- Joins the switchboard's busbars to one end of a breaker pole: 4000 A continuously, at most 80 K above the room.
- Datum: the end face of the pole's round copper stud, 56 across. It has three M8 threads, 17 deep, one above another at 19 pitch.
- Busbars: five copper bars 60 x 10, on edge side by side, arriving from the rear. Each has two 13 mm holes, 30 apart and 12 from its end, for M12. The holes come 27.5 behind the datum. Copper packers of 2 may go between bars.
- M8 button-head screws with washers stand 5.2 high on their seat.
- An insulating shroud slips over the root. Its side barbs stand 62.8 apart, within 1.8 of the datum.
- At 105 kA peak the bars push sideways with 2.4 kN at their holes and add a bending moment of 58 N m.
- Needed: 24,000 a year.

A single blade would offer the bars two faces; a fork offers four. One bar lies outside each blade, and three lie between with two packers: 3 × 10 + 2 × 2 = 34, which is the fork's gap.

- **Contact:** bars and blades overlap by 23.5 mm. Less holes and chamfers, four faces give about 4000 mm², or 1 A/mm².
- **Blades:** two of 15 x 56 make 1680 mm², or 2.4 A/mm². They end 39 from the stud, and their tips are chamfered to guide the bars in.
- **Base:** 10 thick. With the screw heads it reaches 15.2, and the bars end at 15.5.
- **Fault:** 2.4 kN × 27.5 mm + 58 N m = 124 N m. Over about 20 mm from the screws to the stud's edge, the three M8 share 6.2 kN.
- **Shroud:** rebates 0.8 deep take its barbs.

Copper ETP conducts best for its price. It is hot pressed near to shape, then its faces, fork and holes are milled. Silver plating keeps the joints from oxidising.

The part in build123d (millimetres):

```python
"""Terminal."""

from math import radians, tan
from build123d import *

O = (0, 0)
RIGHT = (1, 0, 0)
REAR = (0, 1, 0)
SIDES = (-1, 1)
CUT = Mode.SUBTRACT
GAP = 0.2
M8_HOLE = 9
TERMINAL_HALF, TERMINAL_H, TERMINAL_BASE, BLADE_T, BLADE_L, TERMINAL_SCREWS = 32, 56, 10, 15, 39, (-19, 0, 19)
BLADE_LEAD = 1
BLADE_CHANNEL = (12, 1)
BARB = 0.6
BARB_L = 1.8
BAR_HOLES, BAR_HOLE_D = [(27.5, -15), (27.5, 15)], 13


def side(x=0, origin=O):
    """A side view at x. The point named origin becomes the piece's own."""
    return Plane((x, -origin[0], -origin[1]), x_dir=REAR, z_dir=RIGHT)


def front(y=0):
    return Plane.XZ.offset(-y)


def about(u, v, w, h):
    return (u - w / 2, u + w / 2, v - h / 2, v + h / 2)


def both(half):
    """The outline whose right half is given."""
    return [*half, *[(-p[0], *p[1:]) for p in reversed(half) if p[0]]]


def outline(*corners, mode=Mode.ADD):
    """A polygon in the open sketch; a corner's third number is its radius."""
    if sum(a[0] * b[1] - a[1] * b[0] for a, b in zip(corners, corners[1:] + corners[:1])) < 0:
        corners = corners[::-1]
    face = Face(Wire.make_polygon([c[:2] for c in corners]))
    for c in corners:
        if len(c) > 2:
            face = face.fillet_2d(c[2], [face.vertices().sort_by_distance((c[0], c[1], 0))[0]])
    add(face, mode=mode)


def rect(box, r=0, mode=Mode.ADD):
    outline(*[(box[u], box[v], r)[:3 if r else 2] for u, v in ((0, 2), (1, 2), (1, 3), (0, 3))], mode=mode)


def discs(d, *centres, mode=Mode.ADD):
    with Locations(*centres):
        Circle(d / 2, mode=mode)


def raised(sketch, plane, depth, draft=0, mode=Mode.ADD):
    """Extrudes a sketch from its plane; with draft, its walls lean in."""
    bodies = [Solid.extrude(face, plane.z_dir * depth) for face in sketch.faces()]
    if draft:
        bodies = [b.draft([f for f in b.faces() if abs(f.normal_at().dot(plane.z_dir)) < 0.5], plane, draft if depth > 0 else -draft) for b in bodies]
    add(bodies, mode=mode)


def bosses(plane, d, centres, depth, draft=0, mode=Mode.ADD):
    with BuildSketch(plane) as sketch:
        discs(d, *centres)
    raised(sketch.sketch, plane, depth, draft, mode)


def holes(plane, d, centres, depth, draft=0):
    bosses(plane, d, centres, depth, draft, CUT)


inner, lead = TERMINAL_HALF - BLADE_T, BLADE_LEAD * tan(radians(30))
with BuildPart() as p:
    with BuildSketch():
        outline(*both([(TERMINAL_HALF, 0), (TERMINAL_HALF, BLADE_L - BLADE_LEAD), (TERMINAL_HALF - lead, BLADE_L), (inner + lead, BLADE_L), (inner, BLADE_L - BLADE_LEAD), (inner, TERMINAL_BASE, 1)]))
        for s in SIDES:  # rebates for the shroud's barbs
            rect((s * (TERMINAL_HALF - BARB - GAP), s * TERMINAL_HALF, 0, BARB_L + 0.1), mode=CUT)
        for s in SIDES:  # a shallow channel runs along each blade's tip
            rect(about(s * (inner + BLADE_T / 2), BLADE_L, BLADE_CHANNEL[0], 2 * BLADE_CHANNEL[1]), mode=CUT)
    extrude(amount=TERMINAL_H / 2, both=True)
    holes(front(), M8_HOLE, [(0, z) for z in TERMINAL_SCREWS], -TERMINAL_BASE)
    holes(side(-TERMINAL_HALF), BAR_HOLE_D, BAR_HOLES, 2 * TERMINAL_HALF)

result = p.part
```
